Under the robot's stand there is room for a tray. It should hold the powder scoop upright and keep loose cases from rolling about. It must lift out without tools for cleaning.

Datum: the middle of the stand, at the top of its lower rails. Two rails run from left to right, 20 mm wide, centred at y ±103. A third runs from front to rear on the right, with its inner face at x 135. The corner legs begin at y ±122.

The scoop's cup stands on a foot 34 mm across, and its handle should point left. Reckon with 1 kg of loose things in the middle. Powder may be spilled on it. We need 100 a year.

The tray only rests on the rails. Two lugs under it drop between them with 0.5 mm of play at each end, so it can't slide forward or back but lifts straight out. To the left only friction holds it.

The floor is 2.5 mm thick and spans 186 mm. Alone, with PA12's 1,700 MPa, it would sag about 4 mm under 1 kg. Six ribs, 3 mm thick and 12 mm high, running from rail to rail bring that to 0.3 mm or less. They also make the lanes, 21.5 mm wide, in which cases lie without rolling. Their ends are rounded and slope down.

The scoop stands at the front left in a raised block 9 mm high, in a 35 mm hole for its 34 mm foot. The hole is closed at the bottom, so powder spilled there doesn't fall through. To the left of the block nothing stands in the handle's way.

Sintering gives floor, ribs, block and lugs in one piece without a mould.

The part in build123d (millimetres):

```python
"""Ribbed tray."""

from build123d import *

PROFILE = 20
CUP_FOOT = 34
STAND_W = 310
LEG_X = (STAND_W - PROFILE) / 2
CROSS_RAIL_Y = 103
TRAY_RIBS, TRAY_H, TRAY_T, TRAY_NEST = [21.5 + 24.5 * k for k in range(6)], 12, 2.5, (-8, -74)
DOWN = (0, 0, -1)
CUT = Mode.SUBTRACT
STANDING = (Align.CENTER, Align.CENTER, Align.MIN)


def facing(at, way, across=None):
    """The place at `at` whose z points along `way`."""
    return Location(Plane(origin=at, z_dir=way, x_dir=across))


def about(middle, size):
    return middle - size / 2, middle + size / 2


def mirrored(corners):
    """A whole outline from its right half."""
    return corners + [(-c[0], *c[1:]) for c in reversed(corners)]


def block(x, y, z, mode=Mode.ADD):
    """A box between two values on each axis."""
    with Locations((sum(x) / 2, sum(y) / 2, sum(z) / 2)):
        Box(abs(x[1] - x[0]), abs(y[1] - y[0]), abs(z[1] - z[0]), mode=mode)


def bosses(points, way, d, length, mode=Mode.ADD):
    with Locations(*[facing(p, way) for p in points]):
        Cylinder(d / 2, length, align=STANDING, mode=mode)


def holes(points, way, d, depth):
    bosses(points, way, d, depth, CUT)


def outline(corners):
    """A sketch through corners (u, v) or (u, v, radius)."""
    with BuildSketch() as shape:
        Polygon(*[c[:2] for c in corners], align=None)
        for u, v, radius in (c for c in corners if len(c) > 2):
            fillet(shape.vertices().sort_by_distance((u, v, 0))[0], radius)
    return shape.sketch


def rounded(size, radius, at=(0, 0)):
    with BuildSketch() as shape:
        with Locations(at):
            RectangleRounded(*size, radius)
    return shape.sketch


def slab(axis, span, sketch, mode=Mode.ADD):
    """Extrudes a sketch along an axis; it lies in (y, z), (x, z) or (x, y)."""
    low, high = sorted(span)
    plane = {"x": Plane.YZ.offset(low), "y": Plane.XZ.offset(-high), "z": Plane.XY.offset(low)}[axis]
    extrude(plane * sketch, amount=high - low, dir=plane.z_dir, mode=mode)


reach = CROSS_RAIL_Y + PROFILE / 2
x, y = TRAY_NEST
with BuildPart() as tray:
    slab("z", (0, TRAY_T), outline([(x - 26, -reach, 12), (TRAY_RIBS[-1] + 2, -reach), (TRAY_RIBS[-1] + 2, reach), (x + 12, reach, 3), (x + 12, y + 44, 6), (x - 26, y + 44, 12)]))
    for at in TRAY_RIBS:
        slab("x", about(at, 3), outline(mirrored([(reach, 0), (reach - 4, TRAY_H, 5)])))
    for side in (-1, 1):  # they drop between the cross rails
        block((x + 20, LEG_X - 15), (side * (reach - PROFILE - 3.5), side * (reach - PROFILE - 0.5)), (-4, 0))
    slab("z", (0, 9), rounded((52, 64), 12, (x, y - 7)))
    holes([(x, y, 9)], DOWN, CUP_FOOT + 1, 9 - TRAY_T)

result = tray.part
```
